This half-shell closes a spraying drone's nose from below and carries its electrics and pumps. Datum: joint plane z = 0, x from the centre, y forward.
- Clamped with an upper half: rails 25 x 50 at x ±138, up to y 237; leg tubes Ø25 at x ±138, from y 322; arm roots Ø50 with pivots at (±176, 303), 34° ahead of x, reaching 95 mm inward.
- Each root takes 200 N upward, 470 mm outside its pivot.
- M5 bolts in sleeves Ø7.95 x 56, x ±: (142, 160), (142, 226), (138, 336), (138, 368), (139, 278), (108, 257), (48, 395).
- Circuit board: underside at z -22, screws (±46, 233 and 317). It must stay dry; a 2.5 mm rubber seal lies in the joint round it. The seal's side plates, at x ±76 from y 201 to 241 and 19 mm deep, close round the leads.
- Hung below z -42: pumps, screws (±11 and ±73, 322 and 372); flow meters (±100, 199 and 243); radar (±28, 405); a tank latch turning at (58, 202). Leads go down to the pumps and meters through rubber grommets in 12 mm holes at (±22, 210).
- Behind: the tank, 240 mm wide, front wall at y 187, to be guided fore and aft with 1.5 mm of play.
- Yearly need: 1,000.

Injection-moulded PA6-GF30 lets one piece hold tubes, pumps and a dry bay. It is 308 mm wide and 42 mm deep, with 3.5 mm walls and ribs 1.8 mm thick at their free edge.

The side wall meets each root's axis 27 mm inside the pivot, so the root brings 200 N x 0.497 m = 99 N m there. Its seat runs on inward for 68 mm, with both root bolts along it.

Washer seats 28.1 mm from the joint leave the two halves 0.2 mm taller than the sleeves. The bolts squeeze the nylon by that much; the sleeves then stop them and take the rest of the preload.

Walls at x ±76 and a cross rib at y 351 enclose the board. Their edges lie 1 mm below the joint plane to take half of the seal, which is squeezed to 2 mm. Leads pass through ways in the side walls.

The board's bosses are cored from below to keep them thin. The latch's pin is moulded on. Twenty-four 4 mm holes drain most of the cells.

The model, in CadQuery:

```python
"""Front frame bottom, drawn open side down with the joint at z = 0. It is fitted turned half round about y, so x and z here are the reverse of the brief's."""

import math
import cadquery as cq

MOTOR_XY = 566                  # 1,600 between opposite rotors
FRONT_HEADING = 34
ARM_LENGTH = 470                # fold pivot to rotor axis
DRAFT = 1
FRAME_H, FRAME_WALL, RIB = 42, 3.5, 1.8
FRAME_X, BAY_X = 154, 122
NOSE_Y = 425
BAY_Y = (-18, 192)
FRONT_START = 148
FRONT_CORNER = 380
ROOT_BOLTS = (45, 82)
BOLT_SEAT = 28.1
SLEEVE_HOLE = 8
BOLT_POCKET = 15.8
CLAMP_GAP_FRAME = 0.15          # each half stops so far short of the joint, and so bears on the tubes
RAIL_X = 138
RAIL_W = 25
RAIL_H = 50
RAIL_Y = (-108, 237)
RAIL_BOLT_X = 142
FRONT_RAIL_BOLTS = (160, 226)
FRONT_LEG_BOLTS = (336, 368)
NOSE_BOLT = (48, 395)
CONTROL_WALL_X, NOSE_RIB = 76, 351  # the walls of the control bay
BAY_SEAL_SET = 2
SIDE_WAY = (201, 241, 19)
DRAIN_D = 4
FRONT_DRAINS = [(0, 240), (0, 360), *[(88, y) for y in (250, 275, 307, 336, 360)], *[(129, y) for y in (180, 246, 264, 307, 346, 356)]]
PILOT = {2.9: 2.3, 3.5: 2.8, 4.2: 3.4}  # holes for tapping screws
LEG_D = 25
LEG_ENDS = (-130, 322)
BOARD_Y = 275
BOARD_Z = -22
BOARD_SCREWS = [(x, y) for x in (-46, 46) for y in (-42, 42)]
PUMP_X, PUMP_Y = 42, 262
PUMP_SCREWS = [(x, y) for x in (-31, 31) for y in (60, 110)]
METER_AT = (100, 221)
METER_EARS = 22
SENSOR_Y, SENSOR_EARS, SENSOR_LEAD_X = 405, 28, 13
GROMMET_AT = (22, 210)
LEDGE = (8, 3)
LATCH_PIN = 8
DETENT_R = 10.4
DETENT_BOSS = 7.4
PLUNGER = (4, 5)
PLUNGER_STROKE = 0.8
DIMPLE = 0.5
PLUNGER_PRESS = 0.04            # a light press in a blind hole; the latch covers the plunger in every position
LATCH_Z = LEDGE[1] + 0.4        # the latch's underside over the frame
DETENT_Z = LATCH_Z + DIMPLE - PLUNGER_STROKE
TANK_Y = 87
TANK_LOW = (240, 200)
BAY_RIB_X, BAY_PLAY = 70, 1.5   # ribs that guide the tank fore and aft
TANK_LATCH_AT = (58, 202)
ROOT_D = 50
FRONT_ROOT_BACK = -95
SIDES = (-1, 1)


def tan(degrees):
    return math.tan(math.radians(degrees))


def in_plan(behind):
    """The point so far behind the front right arm's pivot."""
    reach, heading = ARM_LENGTH + behind, math.radians(FRONT_HEADING)
    return (MOTOR_XY - reach * math.cos(heading), MOTOR_XY - reach * math.sin(heading))


def both_sides(points):
    return [(s * x, y) for s in SIDES for x, y in points]


def symmetric(half):
    return [*half, *[(-x, y) for x, y in reversed(half)]]


FRONT_POCKETS = both_sides([*[(RAIL_BOLT_X, y) for y in FRONT_RAIL_BOLTS], *[(RAIL_X, y) for y in FRONT_LEG_BOLTS],
                            *[in_plan(s) for s in ROOT_BOLTS], NOSE_BOLT])
FRONT_OUTLINE = symmetric([(BAY_X, BAY_Y[1]), (BAY_X, FRONT_START), (FRAME_X, FRONT_START), (FRAME_X, FRONT_CORNER), (118, FRONT_CORNER), (70, NOSE_Y)])
CEILING = FRAME_H - FRAME_WALL


def drafted(outline, height, r, inset=0):
    """A prism over the outline at z = 0, which narrows upward."""
    wire = cq.Wire.makePolygon([cq.Vector(x, y, 0) for x, y in outline], close=True)
    if inset:
        wire = wire.offset2D(-inset, "intersection")[0]
    sketch = cq.Sketch().face(wire).vertices().fillet(r)
    return cq.Workplane("XY").placeSketch(sketch).extrude(height, taper=DRAFT)


def turned(profile, points):
    """The profile (radius, z) revolved about z, at each of the points."""
    solid = cq.Workplane("XZ").polyline(profile).close().revolve(360, (0, 0, 0), (0, 1, 0)).val()
    return cq.Workplane("XY").pushPoints(points).eachpoint(lambda loc: solid.moved(loc))


def post(d, z0, z1, draft, points):
    """Round posts or holes of diameter d at z0, which narrow toward z1."""
    return turned([(0, z0), (d / 2, z0), (d / 2 - abs(z1 - z0) * tan(draft), z1), (0, z1)], points)


def swept_y(section, y0, y1):
    """The section (x, z) from y0 to y1."""
    return cq.Workplane("XZ", origin=(0, y1, 0)).polyline(section).close().extrude(y1 - y0)


def swept_x(section, x0, x1):
    """The section (y, z) from x0 to x1."""
    return cq.Workplane("YZ", origin=(x0, 0, 0)).polyline(section).close().extrude(x1 - x0)


def rib(a, b, edge, root, thick=RIB, draft=0.6):
    """A rib from a to b in plan, thinnest at the height of its free edge."""
    grown = thick / 2 + abs(root - edge) * tan(draft)
    dx, dy = b[0] - a[0], b[1] - a[1]
    plane = cq.Plane(origin=(a[0], a[1], 0), xDir=(-dy, dx, 0), normal=(dx, dy, 0))
    section = [(-thick / 2, edge), (thick / 2, edge), (grown, root), (-grown, root)]
    return cq.Workplane(plane).polyline(section).close().extrude(math.dist(a, b))


def notch(lo, hi, depth, flare=3):
    """The section of a way that is open to the joint at z = 0."""
    return [(lo - 2 * tan(flare), -2), (hi + 2 * tan(flare), -2), (hi - depth * tan(flare), depth), (lo + depth * tan(flare), depth)]


def front_seats():
    """The seats of the rail, the leg and the arm's root on the right."""
    rail = swept_y(notch(RAIL_X - RAIL_W / 2 - 1.2, RAIL_X + RAIL_W / 2 + 1.2, RAIL_H / 2, 2.5), FRONT_START - 15, RAIL_Y[1] + 0.5)
    y0, y1 = LEG_ENDS[1] - 0.5, FRONT_CORNER + 15
    leg = cq.Workplane("XZ", origin=(RAIL_X, y1, 0)).circle((LEG_D + 0.04) / 2).extrude(y1 - y0)
    heading = math.radians(FRONT_HEADING)
    back = 0.5 - FRONT_ROOT_BACK
    plane = cq.Plane(origin=(*in_plan(back), 0), xDir=(0, 0, 1), normal=(math.cos(heading), math.sin(heading), 0))
    root = cq.Workplane(plane).circle(ROOT_D / 2).extrude(back + 30)
    return [rail, leg, root]


def bolt_bosses(points):
    r = BOLT_POCKET / 2 + 2
    return turned([(0, -1), (6.3, -1), (6.7, RAIL_H / 2 - 0.1), (r, RAIL_H / 2 - 0.1), (r + 0.3, FRAME_H), (0, FRAME_H)], points)


def bolt_holes(points):
    """They narrow to the sleeve's size at the washer's seat."""
    return post(SLEEVE_HOLE + 2 * (BOLT_SEAT + 1) * tan(0.55), -1, BOLT_SEAT + 1, 0.55, points)


def bolt_pockets(points):
    return post(BOLT_POCKET, FRAME_H + 1, BOLT_SEAT, DRAFT, points)


def clamp_relief(bolt):
    """Taken off a half's open side; only the bosses of this bolt, which has no tube, meet."""
    return (cq.Workplane("XY", origin=(0, 0, -2)).rect(600, 1000)
            .pushPoints(both_sides([bolt])).circle(7).extrude(CLAMP_GAP_FRAME + 2))


def bay_rib(wall, way):
    """On the bay's wall at y = wall; it stands out toward way and leads the tank in."""
    face = TANK_Y - way * (TANK_LOW[1] / 2 + BAY_PLAY)
    side = swept_x([(wall - 2 * way, 0), (face, 0), (face - 0.4 * way, 24), (wall - 2 * way, FRAME_H + 2)], -FRAME_X, FRAME_X)
    return rib((BAY_RIB_X, wall - 3 * way), (BAY_RIB_X, face + way), FRAME_H - 1, 0, 2.2).intersect(side)


def screw_bosses(points, d, edge):
    return post(2.4 * d + 0.4, FRAME_H - 1, edge, DRAFT, points)


def pilots(points, d, z0, z1):
    return post(PILOT[d], z0, z1, 0, points)


def drains(points):
    return post(DRAIN_D, FRAME_H + 1, CEILING - 1, DRAFT, sorted(set(both_sides(points))))


BOARD_POINTS = [(x, BOARD_Y + y) for x, y in BOARD_SCREWS]
PUMP_POINTS = [(s * PUMP_X + x, PUMP_Y + y) for s in SIDES for x, y in PUMP_SCREWS]
METER_POINTS = both_sides([(METER_AT[0], METER_AT[1] + y) for y in (-METER_EARS, METER_EARS)])
SENSOR_POINTS = both_sides([(SENSOR_EARS, SENSOR_Y)])


def seal_seat():
    """A band along the control bay's walls."""
    y0, y1 = BAY_Y[1] + FRAME_WALL - 1, NOSE_RIB
    w, d = 2 * CONTROL_WALL_X, y1 - y0
    return (cq.Workplane("XY", origin=(0, (y0 + y1) / 2, -1))
            .rect(w + 2 * 1.5, d + 2 * 1.5).rect(w - 2 * 2.5, d - 2 * 2.5).extrude(1 + BAY_SEAL_SET / 2))


wall, outer = CONTROL_WALL_X, FRAME_X - 2
ribs = [rib((x, BAY_Y[1] + 2), (x, y), -1, FRAME_H) for x, y in ((wall, NOSE_RIB), (BAY_X + 1.4, FRONT_CORNER))]
ribs += [rib((x, y), (outer, y), -1, FRAME_H) for x, y in ((wall, 293), (wall, LEG_ENDS[1] - 1.7), (-1, NOSE_RIB))]
ribs += [rib((BAY_X + 1.4, y), (outer, y), -1, FRAME_H) for y in (*FRONT_RAIL_BOLTS, RAIL_Y[1] - 3)]
root_y = in_plan(ROOT_BOLTS[1])[1]
ribs += [rib((wall, root_y), (outer, root_y), -1, FRAME_H)]
ribs += [rib((NOSE_BOLT[0], NOSE_RIB), (NOSE_BOLT[0], NOSE_Y), -1, FRAME_H)]
ways = [swept_x(notch(*SIDE_WAY), wall - 3, wall + 3), swept_x(notch(197, 223, 20), BAY_X - 3, BAY_X + 5)]

room = drafted(FRONT_OUTLINE, CEILING, r=2, inset=FRAME_WALL)
for web in ribs:
    room = room.cut(web).cut(web.mirror("YZ"))
room = (
    room.cut(bolt_bosses(FRONT_POCKETS))
    .cut(screw_bosses(SENSOR_POINTS, 2.9, 32))
    .cut(screw_bosses(BOARD_POINTS, 2.9, -BOARD_Z))
    .cut(screw_bosses(PUMP_POINTS, 4.2, 30))
    .cut(screw_bosses(METER_POINTS, 2.9, 32))
)

guide = bay_rib(BAY_Y[1], -1)
frame = drafted(FRONT_OUTLINE, FRAME_H, r=4).union(guide).union(guide.mirror("YZ")).cut(room)
for seat in [*front_seats(), *ways]:
    frame = frame.cut(seat).cut(seat.mirror("YZ"))
frame = (
    frame.cut(seal_seat())
    .cut(clamp_relief(NOSE_BOLT))
    .cut(bolt_pockets(FRONT_POCKETS))
    .cut(bolt_holes(FRONT_POCKETS))
    .cut(pilots(SENSOR_POINTS, 2.9, 30, FRAME_H))
    .cut(post(7, 30, FRAME_H, 0, [(SENSOR_LEAD_X, SENSOR_Y)]))
    .cut(pilots(BOARD_POINTS, 2.9, 20, 33))
    .cut(pilots(PUMP_POINTS, 4.2, 28, FRAME_H))
    .cut(pilots(METER_POINTS, 2.9, 30, FRAME_H))
    .cut(post(12, FRAME_H + 1, CEILING - 1, DRAFT, both_sides([GROMMET_AT])))
    .cut(post(4, FRAME_H + 1, 35, DRAFT, BOARD_POINTS))  # cores out the board's bosses
    .cut(drains(FRONT_DRAINS))
)

# What a latch needs on a deck: its pin and the plunger's boss, and the holes in them
pin = [(-TANK_LATCH_AT[0], TANK_LATCH_AT[1])]
detent = [(-TANK_LATCH_AT[0] - DETENT_R, TANK_LATCH_AT[1])]
frame = (
    frame.union(post(LATCH_PIN - 0.1, FRAME_H, FRAME_H + LATCH_Z + 5, 0.5, pin))
    .union(post(DETENT_BOSS, FRAME_H, FRAME_H + DETENT_Z, 0, detent))
    .cut(pilots(pin, 3.5, FRAME_H - 2, FRAME_H + 10))
    .cut(post(PLUNGER[0] - PLUNGER_PRESS, FRAME_H + DETENT_Z - PLUNGER[1], FRAME_H + DETENT_Z, 0, detent))
)

result = frame
```
